An oil tank is cleaned through two round openings in its side, each with a bolted cover. The tank's wall is only 4 mm thick, too thin for the bolts, so each opening gets a ring welded on its outside.

About the opening's centre:
- Opening in the wall: 160 diameter, to be kept clear for a hand.
- Cover: 220 diameter, 8 thick, with six 9 mm holes on a circle of 190.
- Gasket between cover and ring: 2 thick, 160 inside and 220 outside.
- Bolts: M8 × 20, undone once a year.
- Oil stands up to 60 above the centre, without pressure, and must not leak along the bolts.
- Rings needed: 120 a year.

The bolts set the thickness. Of their 20 mm, cover and gasket take 10, so 10 reach into the ring. At 12 thick they don't touch bottom, and M8 has more than a diameter of thread, which should stand yearly use.

I tap the six holes right through, which is quick and leaves no blind hole to clear of chips. They can't leak: behind each is the tank's wall, and the ring is welded to it both inside the opening and round the outside.

The ring is 220 outside and 160 inside, like the gasket, so the whole gasket is backed. The bolt circle lies midway, with 11 of land on each side of the thread. S235 plate, laser-cut, suits the tank it is welded to. Its face needs no machining, since a 2 mm rubber gasket takes up what the plate is out of flat.

The part in build123d (millimetres):

```python
"""Hatch ring."""

import math
from build123d import *

def sin(degrees):
    return math.sin(math.radians(degrees))


def cos(degrees):
    return math.cos(math.radians(degrees))


def polar(radius, degrees, z=0):
    return (radius * cos(degrees), radius * sin(degrees), z)


HATCH_OPENING = 160
HATCH_D = 220
HATCH_RING_T = 12
HATCH_BOLTS = [polar(95, a) for a in range(0, 360, 60)]
Z = Vector(0, 0, 1)
LOW = (Align.CENTER, Align.CENTER, Align.MIN)


def facing(point, way, across=None):
    """The place at a point whose z runs along way and whose x runs along across."""
    return Location(Plane(origin=point, z_dir=way, x_dir=across))


def boss(points, way, d, length, mode=Mode.ADD):
    """Cylinders that start at the points and run along way."""
    with Locations(*[facing(p, way) for p in points]):
        Cylinder(d / 2, length, align=LOW, mode=mode)


def drill(points, way, d, depth):
    boss(points, way, d, depth, Mode.SUBTRACT)


t = HATCH_RING_T
screw = 8
opening = True

with BuildPart() as disc:
    Cylinder(HATCH_D / 2, t, align=LOW)
    drill(HATCH_BOLTS, Z, screw, t)
    if opening:
        Hole(HATCH_OPENING / 2)

result = disc.part
```
